This part joins a robot joint's reducer to the next link. Heights count from the face that the link's shoulder meets.

- Link: spigot Ø134.9, 19.3 long, bore Ø122; 32 radial M4 threads at height 14.3; Ø3 dowel at radius 64.25.
- A 10 mm rubber band, 0.9 thick, hides the screw heads from height 9.4 to 19.4, flush at Ø149.
- Reducer: output ring face at height 27.5, outside Ø115, 16 M5 threads on Ø100; Ø3 dowel at radius 50, opposite the first.
- A steel tube, Ø14.04, is pressed into the centre.
- The joint's housing starts at height 20.5 with a Ø144 mouth. Its 138 x 144 x 4 lip seal sits at 27 to 31 and runs on this part.
- Loads: 510 N m of torque, 570 N m of tilt in a stop.
- Reducer grease stays in, coolant mist stays out.
- 2,000 a year.

Everything here is concentric, and 2,000 a year doesn't pay for a forging die, so I turn it from 6061-T6 bar and drill it. An 8 mm web fills the height between spigot and reducer. Sixteen M5 on Ø100 carry 510 N m by friction at about 640 N each, and their heads lie inside the spigot's bore.

A collar 3 mm high centres the flange on the outside of the reducer's ring. The outside of that collar is the seal's track, Ø138, hard anodised because bare aluminium would wear under the lip. A cone at its top opens the lip during assembly. The rim below is Ø143.5, which leaves 0.25 mm to the housing mouth and shields the seal.

The radial holes are countersunk at height 14.4, 0.1 mm beyond the threads, so the screw heads pull the end faces together. An O-ring groove in the web's face, at radius 44.5, keeps the grease in. The centre bore is Ø14, held to H6 for the tube's press fit.

CAD program (FreeCAD, mm):

```python
"""Shoulder output flange."""

import math
import FreeCAD as App
import Part
from FreeCAD import Vector

LEAD_IN = 0.5
CLEAR = {3: 3.4, 4: 4.5, 5: 5.5}
SUNK = 0.1  # countersunk heads lie this far under the band
DRAW = 0.1  # a countersink lies this much further from the seam than its thread, so the heads' cones wedge the end faces together


class SHOULDER_SEAM:
    r = 74.5
    ring = 9.4
    band = 10
    rubber = 0.9
    spigot = 67.5
    bore = 61
    screw = (4, 12)
    screws = 32
    dowel = (3, 12)


BAND_LIP = 0.6


class RIM:
    gap = 0.25
    collar = 3
    seat = 1
    track = 2
    step = 1


class FACE_SEAL:
    width = 1.6
    depth = 0.75


DOWEL_PRESS = 0.02


class GEAR_32:
    r = 71
    hub = 57.5
    hub_bolts = 50
    hub_screw = (5, 16)
    hub_screws = 16
    seals = (44.5, 61)


SEAL_LEAD = (0.35, 1.2)  # the cone that opens a seal's lip: rise and length


class SHOULDER:
    seam = SHOULDER_SEAM
    gear = GEAR_32
    web = 8


s = SHOULDER_SEAM
s.band_top = s.ring + s.band
s.skirt = s.band_top + BAND_LIP
s.depth = s.skirt - 0.5
s.row = s.ring + s.band / 2 - DRAW
s.dowel_at = (s.spigot + s.bore) / 2

j = SHOULDER  # heights above the output face
j.gear_at = j.seam.depth + j.web
j.mouth, j.track = j.gear.r + RIM.seat, j.gear.r - RIM.track


class TUBE:
    seat = 7


def polar(r, angle):
    return r * math.cos(math.radians(angle)), r * math.sin(math.radians(angle))


def spaced(count):
    """Even angles that straddle zero."""
    return [(k + 0.5) * 360 / count for k in range(count)]


def chamfered(points):
    """A line of points; a third number breaks that corner by so much."""
    out = []
    for k, (x, y, *size) in enumerate(points):
        for other in (points[k - 1], points[(k + 1) % len(points)]) if size else ():
            share = size[0] / math.dist((x, y), other[:2])
            out.append((x + (other[0] - x) * share, y + (other[1] - y) * share))
        if not size:
            out.append((x, y))
    return out


def half_section(points):
    """A face to revolve about z, from (radius, height) points."""
    corners = [Vector(r, 0, z) for r, z in chamfered(points)]
    return Part.Face(Part.makePolygon(corners + corners[:1]))


def revolved(points):
    return half_section(points).revolve(Vector(0, 0, 0), Vector(0, 0, 1), 360)


def face_groove(seal, r, z):
    """An O-ring's groove in the face at height z."""
    bore, rim = r - seal.width / 2, r + seal.width / 2
    z0, z1 = z - seal.depth, z + seal.depth
    return revolved([(bore, z0), (rim, z0), (rim, z1), (bore, z1)])


def radial(r, angles, z):
    """Places on a cylinder, z outward."""
    out = App.Placement(Vector(r, 0, z), App.Rotation(Vector(0, 1, 0), 90))
    return [App.Placement(Vector(0, 0, 0), App.Rotation(Vector(0, 0, 1), a)) * out for a in angles]


def countersink(s):
    return 2.24 * s.screw[0] + 2 * (SUNK + DRAW)


def countersinks(s):
    return radial(s.r - s.rubber, spaced(s.screws), s.row + DRAW)


def seam_holes(s):
    """Countersunk radial holes in the floor of a band's groove."""
    r, mouth = CLEAR[s.screw[0]] / 2, countersink(s) / 2
    tool = revolved([(0, 0.1), (mouth + 0.1, 0.1), (r, r - mouth), (r, s.spigot - s.r), (0, s.spigot - s.r)])
    return [tool.transformed(p.toMatrix()) for p in countersinks(s)]


def band_groove(s):
    return [(s.r, s.ring), (s.r - s.rubber, s.ring), (s.r - s.rubber, s.band_top), (s.r, s.band_top)]


def flange_profile(j):
    """Its collar is the pilot on the outside of the reducer's output ring."""
    s, g = j.seam, j.gear
    rim, top, step = j.mouth - RIM.gap, j.gear_at + RIM.collar, j.gear_at - RIM.step
    return [(s.spigot, 0, LEAD_IN), (s.r, 0, LEAD_IN), *band_groove(s), (s.r, s.skirt), (rim, s.skirt), (rim, step, 0.3), (j.track, step), (j.track, top - SEAL_LEAD[1]), (j.track - SEAL_LEAD[0], top),
            (g.hub, top, LEAD_IN), (g.hub, j.gear_at), (TUBE.seat, j.gear_at, 0.2), (TUBE.seat, s.depth), (s.spigot, s.depth)]


def flange_dowels(j):
    return [(j.seam.dowel_at, 0), (-j.gear.hub_bolts, 0)]


def holes(r, places):
    """Holes right through the flange."""
    return [Part.makeCylinder(r, j.gear_at + RIM.collar + 1, Vector(x, y, 0)) for x, y in places]


flange = revolved(flange_profile(j))
flange = flange.cut(seam_holes(j.seam))
flange = flange.cut(holes(CLEAR[j.gear.hub_screw[0]] / 2, [polar(j.gear.hub_bolts, a) for a in spaced(j.gear.hub_screws)]))
flange = flange.cut(holes((j.seam.dowel[0] - DOWEL_PRESS) / 2, flange_dowels(j)))
flange = flange.cut(face_groove(FACE_SEAL, j.gear.seals[0], j.gear_at))

result = flange.removeSplitter()
Part.show(result)
```
